This bracket sits inside the end wall of a robot's plastic cover, near a corner, and lets the cover rest on the frame. The cover is 3 mm ABS, and no screw may show outside.

Datum: the axis of the M5 screw that holds it, at the top face of the frame's shelf. The screw comes up through the shelf, which is 24 mm wide along the robot, 12 mm to each side of the axis. Its slot in the shelf, 6 mm wide and 12 mm long along the robot, lets the cover grow with heat. The cover's inner face is 29.2 mm from the axis at shelf level and leans 1° inwards going up. A sensor's nut on that face begins 47 mm above the shelf.

Load: 120 N down through the cover, from a bag on the roof and the cover's own weight. Splashes and summer heat. 1,600 a year.

With no screw allowed through the cover, the bracket is bonded to it, so it needs a broad face that follows the wall. It is an angle of 3.04 mm aluminium 5052, 24 mm wide, laser cut with one bend. The bend is 1° past square to match the cover's lean, which keeps the glue line even. The metal is tumbled and left bare for the adhesive.

The upright is 44 mm tall, 3 mm short of the sensor's nut. About 37 mm of it lies flat on the cover: 120 / (24 × 37) = 0.14 MPa of shear, very little for a structural adhesive.

The level leg runs from the cover to 10 mm past the screw. Between shelf edge and cover it stands free: 120 × 17.2 = 2.1 N m, and 2,060 / 37 mm³ = 56 MPa.

A 6.4 mm hole on the axis takes an M5 clinch nut, so the screw needs no spanner inside the closed cover.

The model, in CadQuery:

```python
"""Shell hanger."""

import math
import cadquery as cq

THICK, THICK_R = 3.04, 4  # this bracket's aluminium sheet and its inside bend radius
CLINCH = {3: (4.2, 6.3, 1.5), 4: (5.4, 7.9, 2), 5: (6.4, 8.7, 2), 6: (8.7, 11, 4)}  # self-clinching nuts: shank, body, height
SHELL_L = 770
SKIRT_Z = 215
SHELL_WALL = 3
DRAFT = 1  # the walls lean in by this many degrees
HANGER_Y = 352
HANGER_Z = 262
HANGER_W = 24
HANGER_H = 44
LEAN = math.tan(math.radians(DRAFT))


def prow(z):
    """y of the shell's rear face at a height; the front face lies at minus this."""
    return SHELL_L / 2 - LEAN * (z - SKIRT_Z)


def reach(z):
    return prow(HANGER_Z + z) - SHELL_WALL - HANGER_Y


across = THICK * math.cos(math.radians(DRAFT))
drop = THICK * math.sin(math.radians(DRAFT))
inside = reach(THICK) - THICK / math.cos(math.radians(DRAFT))  # y of the inner corner of the bend

hanger = (
    cq.Workplane("YZ")
    .polyline([
        (-10, 0),
        (reach(0), 0),
        (reach(HANGER_H), HANGER_H),
        (reach(HANGER_H) - across, HANGER_H - drop),
        (inside, THICK),
        (-10, THICK),
    ])
    .close()
    .extrude(HANGER_W / 2, both=True)
)
hanger = hanger.edges(cq.selectors.NearestToPointSelector((0, inside, THICK))).fillet(THICK_R)
hanger = hanger.edges(cq.selectors.NearestToPointSelector((0, reach(0), 0))).fillet(THICK_R + THICK)
hanger = hanger.faces("<Z").workplane(origin=(0, 0, 0)).hole(CLINCH[5][0], THICK)

result = hanger
```
